People on a walkway must see whether a valve is open or shut. This part turns with the valve and shows red for shut, yellow for open.

- Heights are from the flat top of the switch box's cover.
- It is driven by a vertical shaft of 9.95 mm, which ends at 19 mm. Two flats, 7 mm across, run from 3 mm up to that end.
- Over it stands a fixed mask, hollow to a 21.7 mm radius about the axis at height 0. Below 6 mm, two pegs narrow this to 20.9 mm.
- The mask has two opposite windows, up to 80 degrees wide. With the valve shut, the shaft's flats face them. Opening turns the shaft 90 degrees.
- The rotor comes off with the cover, loose under the mask. When the cover goes back, its thread takes the last 8.5 mm; the rotor must be on the flats before that.
- It is dry under a clear dome and carries no load.
- Quantity: 3,000 a year.

The part carries no load and only has to show colour, so it is a thin ABS moulding in red, with two yellow fields printed on. The fields are centred on the two sides that the socket's flats don't face; printed over the flats, they would show open for shut. Each is 90 degrees wide about the axis, 5 degrees more than the window at either edge. On a plain half ball nothing would show the printer where they go, so each is sunk 0.1 mm into the moulding. They stop 2 mm short of the axis, under the mask's crown.

A half ball of 20.5 mm radius nearly fills the mask, so the colour lies close behind the windows. The shell is 1.5 mm thick, and 1.4 mm under the yellow fields. A central stem hangs inside it, with a socket 7.2 mm across its flats.

The socket's floor rests on the shaft's end and holds the rim 0.6 mm above the cover, so nothing rubs. At the top, 0.6 mm is left to the mask.

The stem's mouth is a 45-degree funnel, because the fitter lowers the rotor inside the cover and can't guide it by hand. Above the funnel the flats grip over about 12.6 mm. That is more than the thread's 8.5 mm, so the rotor is keyed before the cover begins to screw down.

The play of 0.2 mm across flats 7.1 mm wide lets it turn by about 1.6 degrees each way, too little to matter to the eye.

The model, in FreeCAD:

```python
"""Rotor. It rests on the shaft's end, and lifts off with the cover, captive under the mask.

The model's zero height is the rotor's rim, 0.6 mm above the cover's flat top.
SEAM_Z, SHAFT_TOP and ROTOR_Z are heights from the underside of the switch box.
"""

import math
import FreeCAD as App
import Part
from FreeCAD import Vector


def slope(angle):
    return math.tan(math.radians(angle))


SEAM_Z = 24
BOX_SHAFT_D = 10
SHAFT_TOP = 88
SHAFT_FLATS = 7
SHAFT_FLAT_L = 16
COVER_H = 45
ROTOR_R = 20.5
SHELL_T = 1.5
FIELD_DEPTH, FIELD_START = 0.1, 2  # of the yellow fields; they start this far from the axis
ROTOR_Z = SEAM_Z + COVER_H + 0.6


def post(d, z0, z1, draft):
    """A round boss or core of diameter d at z0, which widens by its draft toward z1."""
    h = abs(z1 - z0)
    return Part.makeCone(d / 2, d / 2 + h * slope(draft), h, Vector(0, 0, z0), Vector(0, 0, z1 - z0))


def half_ball(r):
    return Part.makeSphere(r, Vector(0, 0, 0), Vector(0, 0, 1), 0, 90, 360)


def flatted(r, x, z):
    """The outline at height z of a round of radius r with flats at -x and x."""
    y = math.sqrt(r**2 - x**2)
    a, b, c, d = Vector(x, -y, z), Vector(x, y, z), Vector(-x, y, z), Vector(-x, -y, z)
    return Part.Wire([
        Part.LineSegment(a, b).toShape(),
        Part.Arc(b, Vector(0, r, z), c).toShape(),
        Part.LineSegment(c, d).toShape(),
        Part.Arc(d, Vector(0, -r, z), a).toShape(),
    ])


seat = SHAFT_TOP - ROTOR_Z
mouth = seat - SHAFT_FLAT_L + 1

rotor = half_ball(ROTOR_R)
rotor = rotor.cut(half_ball(ROTOR_R - SHELL_T).cut(post(BOX_SHAFT_D + 3.5, mouth, ROTOR_R, 0.7)))

# keyed by the shaft's flats
r = BOX_SHAFT_D / 2 + 0.1
x = SHAFT_FLATS / 2 + 0.1
widening = SHAFT_FLAT_L * slope(0.6)
socket = Part.makeLoft([
    flatted(r, x, seat),
    flatted(r + widening, x + widening, seat - SHAFT_FLAT_L),
], True, True)
rotor = rotor.cut(socket)
rotor = rotor.cut(post(SHAFT_FLATS, mouth + 2.5, mouth, 45))

# sunk for the yellow print: two fields, 90 degrees wide, on the sides that the socket's flats don't face
for s in (1, -1):
    a, b = s * FIELD_START, s * (ROTOR_R + 1)
    plan = Part.makePolygon([Vector(u, v, -1) for u, v in ((a, a), (b, b), (-b, b), (-a, a), (a, a))])
    wedge = Part.Face(plan).extrude(Vector(0, 0, ROTOR_R + 2))
    rotor = rotor.cut(wedge.cut(Part.makeSphere(ROTOR_R - FIELD_DEPTH)))

result = rotor
Part.show(result)
```
